- Holds a wrist motor 40 mm behind a robot's motor plate, in line with the shaft that it drives.
- Datum: motor axis at the motor's face.
- Motor: flange 72 mm square, pilot 60 mm across and 3 mm long, four holes on a 75 mm circle at the corners, weight 3.3 kg, body 180 mm long.
- Plate: its face is at 40 mm, with a 60 mm bore and M5 threads on the same circle, 12 mm deep.
- A coupling 30 mm across turns on the axis from 16 mm onward. It arrives on the motor's shaft.
- Two other motors leave 38 mm above the axis.
- Peak motor torque is about 3 N m.
- Required: 1,500 a year, for dusty indoor use.

Alignment matters here more than strength: the motor's weight loads the joint at the plate with only 3.3 kg × 9.81 × 0.13 m = 4 N m. The piece is therefore a square block of 6061-T6, 72 × 72 × 40 mm, milled in two set-ups.

A recess 60 mm across and 4 mm deep takes the motor's pilot with 1 mm to spare at its end. On the far side a 3 mm spigot of 59.94 mm enters the plate's bore. The two keep the shafts in line without dowels.

The 44 mm bore clears the coupling by 7 mm all round and lets it pass through on the motor's shaft. Four plain 5.5 mm holes run the full length, so one set of long M5 screws clamps motor, adapter and plate together. The holes stay more than 4 mm clear of the recess. The outline matches the motor's flange and leaves 2 mm to the motors above.

The model, in CadQuery:

```python
"""Motor adapter."""

import cadquery as cq

CLEAR = {3: 3.4, 4: 4.5, 5: 5.5, 6: 6.6, 8: 9, 10: 11, 12: 13.5, 16: 17.5, 20: 22}
LEAD = 0.5
PLAY = 0.06
SMALL_FLANGE = 72
SMALL_PILOT = 60
SMALL_CIRCLE = 75
SMALL_SCREW = 5
ADAPTER6_L = 40

adapter = (
    cq.Workplane("XY")
    .rect(SMALL_FLANGE, SMALL_FLANGE)
    .extrude(ADAPTER6_L)
    .edges("|Z")
    .fillet(10)
    .faces(">Z")
    .workplane()
    .circle((SMALL_PILOT - PLAY) / 2)
    .extrude(3)
)

# A stepped bore with a lead-in
adapter = (
    adapter.faces("<Z")
    .workplane(origin=(0, 0, 0))
    .cboreHole(44, SMALL_PILOT, 4)
    .faces("<Z")
    .edges(cq.selectors.RadiusNthSelector(-1))
    .chamfer(LEAD)
)

# Holes on a bolt circle
adapter = (
    adapter.faces("<Z")
    .workplane(origin=(0, 0, 0))
    .polarArray(SMALL_CIRCLE / 2, 45, 360, 4)
    .hole(CLEAR[SMALL_SCREW])
)

result = adapter
```
